- Backbone of a robot's foot, between ankle and rubber sole. The same part should serve left and right. Datum: ankle axis; x down, y forward, z across.
- Ankle: a lug 13.8 mm wide with 12 mm radius, on a 10 mm pin in two flanged bushes (12 × 6, flange 18 × 1).
- Push rod: a ball 9 mm wide at (41.6, -37.5), centred 20 mm toward the other leg, on an M6 screw.
- End stops: 6 mm pins, 24 long, with 10 mm buffers, 14 long, at (16.5, -13.6) and (-5.7, 20.6). Either may take 2.8 kN.
- Sole: a bed at x = 56 with a recess 26.4 mm wide, y = -95.2 to 66.2; three M4 screws from below at y = -76, -6 and 36.
- Landing: 600 N, as far forward as y = 61.
- 20 a year.

To serve both feet the keel must be symmetric about its middle plane. So the push rod's boss reaches 15.5 mm from that plane on both sides, tapped right through, and each foot uses one end.

It is 26 mm wide, to drop into the sole's recess. A slot 16 mm wide takes the ankle lug between the bush flanges and leaves two 5 mm cheeks. It is cut down to x = 24, just below the lower buffer. The stop pins sit centred and reach 4 mm into each cheek, so 2.8 kN bears on 2 × 6 × 4 mm at 58 MPa.

Forward of the slot the body is solid, 24 mm high at y = 24, and tapers to 9 at the toe. A landing on the toe bends it with 600 × 37 / 2,496 = 9 MPa. Stress is so low that plain 6061-T6 is enough.

I mill it lying on its side, where outline, bush seats and pin holes share one setup.

CAD program (OpenSCAD, mm):

```openscad
// Foot keel.

$fn = 96;
eps = 0.01;

CRANK = 56;
FOOT_ROD_Z = -20;
TARSUS_ANGLE = 48;
REAMED = 0.02;  // dowel holes: under size to hold, over size to slip
LEAD = 0.5;  // lead-in chamfers
PITCH = 0.7;  // M4
FOOT_RANGE = [-40, 70];
// foot: two buffered pins in the keel meet the ankle fitting's neck
ANKLE_POST = [6, 24];
ANKLE_BUFFER = [10, 14];
ANKLE_POST_BACK = 13;
CRANK_BOSS = 12;
ROD_END_W = 9;  // ball width
ANKLE_LUG_W = 14;
ANKLE_R = 12;
BUSH = [12, 6, 18, 1];  // outside, length, flange and its thickness
KEEL_W = 26;
KEEL_HEEL = -95;
KEEL_TOE = 66;
KEEL_LOW = 56;
KEEL_SLOT = 24;
KEEL_SCREWS = [-76, -6, 36];
HEEL_PIN = [CRANK * sin(TARSUS_ANGLE), -CRANK * cos(TARSUS_ANGLE)];  // on the foot

boss = -FOOT_ROD_Z - ROD_END_W / 2;
gap = ANKLE_LUG_W / 2 + BUSH[3];

// The sketch with its sharp inside corners rounded for the cutter.
module blended(radius) {
    offset(r = -radius) offset(delta = radius) children();
}

// Blind threads down from the top at z = 0, with the core hole two pitches deeper.
module tap(m, depth) {
    translate([0, 0, -depth]) cylinder(d = m, h = depth + eps);
    translate([0, 0, -depth - 2 * PITCH]) cylinder(d = m - PITCH, h = 2 * PITCH + eps);
}

// A bore with a lead-in chamfer.
module socket(d, mouth, floor) {
    translate([0, 0, floor - eps]) cylinder(d = d, h = mouth - floor + eps);
    translate([0, 0, mouth - LEAD])
        cylinder(r1 = d / 2, r2 = d / 2 + LEAD + eps, h = LEAD + eps);
}

// On the keel: the pin that the fitting's neck meets with the toe down, and the one with the toe up.
module ankle_posts() {
    reach = ANKLE_R + ANKLE_BUFFER[0] / 2;
    for (k = [0, 1])
        rotate(TARSUS_ANGLE - FOOT_RANGE[k])
            translate([-ANKLE_POST_BACK, (2 * k - 1) * reach])
                children();
}

module side() {
    polygon([
        [KEEL_LOW, KEEL_HEEL], [KEEL_LOW, KEEL_TOE], [KEEL_LOW - 9, KEEL_TOE],
        [KEEL_SLOT + 8, 24], [0, ANKLE_R], [0, -ANKLE_R],
        [KEEL_SLOT + 6, -24], [KEEL_SLOT + 9, -46], [KEEL_LOW - 11, KEEL_HEEL]
    ]);
}

module ankle_side() {
    hull() {
        circle(r = ANKLE_R + 1);
        ankle_posts() circle(r = ANKLE_POST[0] + 0.5);
        polygon([[0, 0], [KEEL_SLOT + 8, 24], [0, ANKLE_R]]);
    }
}

module keel() {
    difference() {
        union() {
            linear_extrude(height = KEEL_W, center = true)
                blended(10) {
                    side();
                    ankle_side();
                }
            translate(HEEL_PIN) cylinder(d = CRANK_BOSS, h = 2 * boss, center = true);
        }
        translate([-2 * ANKLE_R, KEEL_HEEL, -gap])
            cube([KEEL_SLOT + 2 * ANKLE_R, KEEL_TOE - KEEL_HEEL, 2 * gap]);
        for (way = [0, 1])
            mirror([0, 0, way]) socket(BUSH[0], KEEL_W / 2, gap);
        ankle_posts()
            cylinder(d = ANKLE_POST[0] - REAMED, h = KEEL_W + 2 * eps, center = true);
        translate(HEEL_PIN) cylinder(d = 6, h = 2 * boss + 2 * eps, center = true);
        for (y = KEEL_SCREWS)
            translate([KEEL_LOW, y, 0]) rotate([0, 90, 0]) tap(4, 8.5);
    }
}

keel();
```
